Behind each heated plate of a sandwich maker, a plastic shell needs protection from the heater's radiant heat. Datum: centre of the plate's back face, z away from the plate.

- The heater is a 6.5 mm tube bent to 31 mm radius, its top at z = 7. It covers 280° and is open to the rear (270°), where its ends rise through z = 8.
- Two studs with M3 threads end at z = 8, at x = ±39.5, y = 0.
- A thermostat stands inside the loop and reaches 21.8 mm from the centre.
- Shell posts, 10.5 mm across at radius 48, stand at 90°, 225° and 315°.
- An earth screw sits at (-4, -45) and must stay accessible.
- The shield must not touch the heater, which reaches about 240 °C.
- Two per cooker, 200,000 a year.

A flat piece is enough: the studs end 1 mm above the heater, so a sheet screwed to them clears it without any bends. It is 0.4 mm aluminised steel, and carries only its own weight.

The band runs from 26 to 42 mm radius. It overlaps the tube on both sides, stays 4 mm clear of the thermostat and passes the shell posts with about 0.7 mm to spare. A 90° opening at the rear lets the heater's ends rise and leaves the earth screw free.

The studs lie near the band's outer edge, so two rounded ears, 10 mm wide, carry the 3.4 mm screw holes and keep 3.3 mm of metal outside them.

With no bends, one stroke of a compound die pierces and blanks the piece, which suits 200,000 a year.

The part in CadQuery (millimetres):

```python
"""Heat shield. Its z = 0 is the face that lies on the studs, at z = 8 from the plate's back face."""

from math import cos, radians, sin
import cadquery as cq

CLEAR_D = 3.4
HEATER_END = 230
SHIELD_T, SHIELD_R, SHIELD_FIX_R, SHIELD_EAR = 0.4, (26, 42), 39.5, 10


def polar(r, angle, about=(0, 0)):
    return about[0] + r * cos(radians(angle)), about[1] + r * sin(radians(angle))


def sector(r, angle, span):
    return (
        cq.Workplane("XY")
        .polyline([(0, 0), polar(r, angle - span / 2), polar(r, angle + span / 2)])
        .close()
        .extrude(SHIELD_T)
    )


SHIELD_STUDS = [(side * SHIELD_FIX_R, 0) for side in (-1, 1)]


def make_heat_shield():
    ears = cq.Workplane("XY").slot2D(2 * SHIELD_FIX_R + SHIELD_EAR, SHIELD_EAR).extrude(SHIELD_T)
    bore = cq.Workplane("XY").circle(SHIELD_R[0]).extrude(SHIELD_T)
    holes = cq.Workplane("XY").pushPoints(SHIELD_STUDS).circle(CLEAR_D / 2).extrude(SHIELD_T)
    return (
        cq.Workplane("XY")
        .circle(SHIELD_R[1])
        .extrude(SHIELD_T)
        .union(ears)
        .cut(bore)
        .cut(sector(120, 270, 2 * (270 - HEATER_END) + 10))  # heater ends and earth stud
        .edges("|Z")
        .filter(lambda e: abs(e.Center().y) > 1)
        .fillet(2)
        .cut(holes)
    )


result = make_heat_shield()
```
